Below the side door of an enclosed milling machine, a wall panel keeps coolant in. y runs rearward from the machine's front, z up from the floor, and x inward from the panel's outer face; mm.

- Below: a steel bar with its top at z 370, M5 threads at x 19, y 190, 820 and 1450.
- Above: the upper wall, from z 772, with M5 threads at the same x and y. These screws go in from below.
- Front: a corner post at y 70, one M5 at x 19, z 470.
- Rear: a corner sheet inside the panel's rear flange, its face at y 1663, one M5 at x 17, z 470. This screw goes in from behind, before the electrical cabinet is set at y 1669 and hides its head.
- All other screws are reached from inside; none may show outside.
- Splash from within, people leaning from without; 120 a year.
- One fitter must be able to lift it.

Screws that mustn't show decide the shape. The panel is a shallow tray of 2 mm steel, 1595 × 402 mm, with a 30 mm flange turned inward on all four sides. All eight M5 screws sit in the flanges.

The flanges also do the stiffening. A flat sheet of this length would drum and give under a shoulder; with four bent edges it needs no ribs behind it. At 30 mm they are deep enough for a screw 19 mm in from the face with room for its head and a key.

It is laser cut, bent and powder coated, with no welding: the corners of the tray stay open by a small relief. This relief is 4 mm square and runs from the face through the full 30 mm of the flanges, and no neighbour closes it, so as drawn the panel lets coolant out at its corners. At the top the upper wall has the same relief, which makes the hole there 8 mm high. The drawing must call for coolant-proof sealant that fills all four corners, the top ones over the full 8 mm, and each through the full 30 mm, put in when the panel is screwed to all its neighbours and before the cabinet is set. The panel weighs about 12 kg, so one person can stand it on the bar and start the screws.

The part in CadQuery (millimetres):

```python
"""Right lower wall.

x runs outward from the machine's middle, so the panel's outer face is at x = 1350
and the brief's x is 1350 less this one; y and z are as in the brief.
"""

import cadquery as cq

HALF_WIDTH = 1350
SHEET = 2
CLEARANCE = 5.5  # ISO 273, medium, M5

PLINTH_Z = (20, 370)
POST = 70
SILL = 772
WALL_END = 1665
RETURN = 30
SCREW_IN = 19
WALL_LINE = HALF_WIDTH - SCREW_IN
POST_HEIGHT = 470

RIM = HALF_WIDTH - RETURN
FOOT = PLINTH_Z[1]
LENGTH = WALL_END - POST
HEIGHT = SILL - FOOT
RELIEF = 2 * SHEET  # the flanges stop short of the corners

# Sheet with the front and rear flanges
upright = (
    cq.Workplane("XY", origin=(RIM, POST, FOOT + RELIEF))
    .box(RETURN, LENGTH, HEIGHT - 2 * RELIEF, centered=False)
    .edges("|Z and >X").fillet(2 * SHEET)
)
upright_inside = (
    cq.Workplane("XY", origin=(RIM, POST + SHEET, FOOT + RELIEF))
    .box(RETURN - SHEET, LENGTH - 2 * SHEET, HEIGHT - 2 * RELIEF, centered=False)
    .edges("|Z and >X").fillet(SHEET)
)

# Sheet with the bottom and top flanges
level = (
    cq.Workplane("XY", origin=(RIM, POST + RELIEF, FOOT))
    .box(RETURN, LENGTH - 2 * RELIEF, HEIGHT, centered=False)
    .edges("|Y and >X").fillet(2 * SHEET)
)
level_inside = (
    cq.Workplane("XY", origin=(RIM, POST + RELIEF, FOOT + SHEET))
    .box(RETURN - SHEET, LENGTH - 2 * RELIEF, HEIGHT - 2 * SHEET, centered=False)
    .edges("|Y and >X").fillet(SHEET)
)

wall = upright.cut(upright_inside).union(level.cut(level_inside))

# Clearance holes
foot_and_seam_holes = (
    cq.Workplane("XY", origin=(WALL_LINE, 820, FOOT))
    .rarray(1, 630, 1, 3)
    .circle(CLEARANCE / 2)
    .extrude(HEIGHT)
)
post_side_hole = (
    cq.Workplane("XZ", origin=(WALL_LINE, POST, POST_HEIGHT))
    .circle(CLEARANCE / 2)
    .extrude(-SHEET)
)
corner_hole = (
    cq.Workplane("XZ", origin=(WALL_LINE + 2, WALL_END, POST_HEIGHT))
    .circle(CLEARANCE / 2)
    .extrude(SHEET)
)

result = wall.cut(foot_and_seam_holes).cut(post_side_hole).cut(corner_hole)
```
